In a lifting deck, four upright lead screws each turn in a pair of ball bearings. This part holds the bearings down in their block.

- Bearings: 28 mm outside, 12 mm bore. The inner ring, 17.6 mm across, turns and must stay free.
- They stand 0.1 mm above the block's flange, which is 62 mm across.
- The flange has four 5.5 mm holes on a 50 mm circle, over M5 threads in the plate below.
- A pulley hub, 18 mm across, turns through the middle. The pulley's rim, 43 mm across, turns 6 mm above the bearings.
- Other screw heads start 42 mm from the axis.
- Normal load presses the bearings down. If the deck jams at one corner on its way down, the screw pulls up with as much as 8 kN.
- 200 a year, indoors.

The keeper is a flat ring, laser cut from S235 and zinc plated. Its bore is 24 mm. That clears the turning pulley hub by 3 mm all round and the inner ring by 3.2 mm, and still laps the outer ring by 2 mm. The bearings stand 0.1 mm proud, so the screws clamp them and not the flange.

The pulley rim reaches over the screw heads, so they have to lie flush, and I countersink the holes. The heads are 11.2 mm across. On a 62 mm disc they would almost break through the edge, so the disc is 68 mm and leaves 3.4 mm.

The jam sets the thickness. With 8 kN on a 12 mm lever and about 112 mm of ring left between the countersinks, 5 mm plate sees about 206 MPa. At 4 mm it would be over 320 and bend. Five millimetres also leaves 1 mm under the pulley's rim.

The part in FreeCAD (millimetres):

```python
"""Bearing keeper."""

import math
import FreeCAD as App
import Part
from FreeCAD import Vector

CLEARANCE = {3: 3.4, 4: 4.5, 5: 5.5, 6: 6.6, 8: 9, 10: 11}
COUNTERSINK = 2.24  # ISO 10642 head over thread
THRUST_BEARING = (12, 28, 8)
BLOCK_BORES = [(24, 4), (THRUST_BEARING[1], 15.9)]
BLOCK_CIRCLE = 50
KEEPER_D = 68
KEEPER_T = 5


def bolt_circle(d, start=45):
    return [(d / 2 * math.cos(math.radians(start + 90 * k)), d / 2 * math.sin(math.radians(start + 90 * k))) for k in range(4)]


def standing(points, z):
    return [Vector(x, y, z) for x, y in points]


def countersink(shape, places, thread):
    r = CLEARANCE[thread] / 2
    head_r = COUNTERSINK * thread / 2
    depth = head_r - r  # 90 degree head
    down = Vector(0, 0, -1)
    for p in places:
        hole = Part.makeCylinder(r, KEEPER_T + 1, p, down)
        head = Part.makeCone(head_r, r, depth, p, down)
        shape = shape.cut(hole).cut(head)
    return shape


def make_bearing_keeper():
    keeper = Part.makeCylinder(KEEPER_D / 2, KEEPER_T)
    keeper = keeper.cut(Part.makeCylinder(BLOCK_BORES[0][0] / 2, KEEPER_T + 2, Vector(0, 0, -1)))
    keeper = countersink(keeper, standing(bolt_circle(BLOCK_CIRCLE), KEEPER_T), 5)
    return keeper.removeSplitter()


result = make_bearing_keeper()
Part.show(result)
```
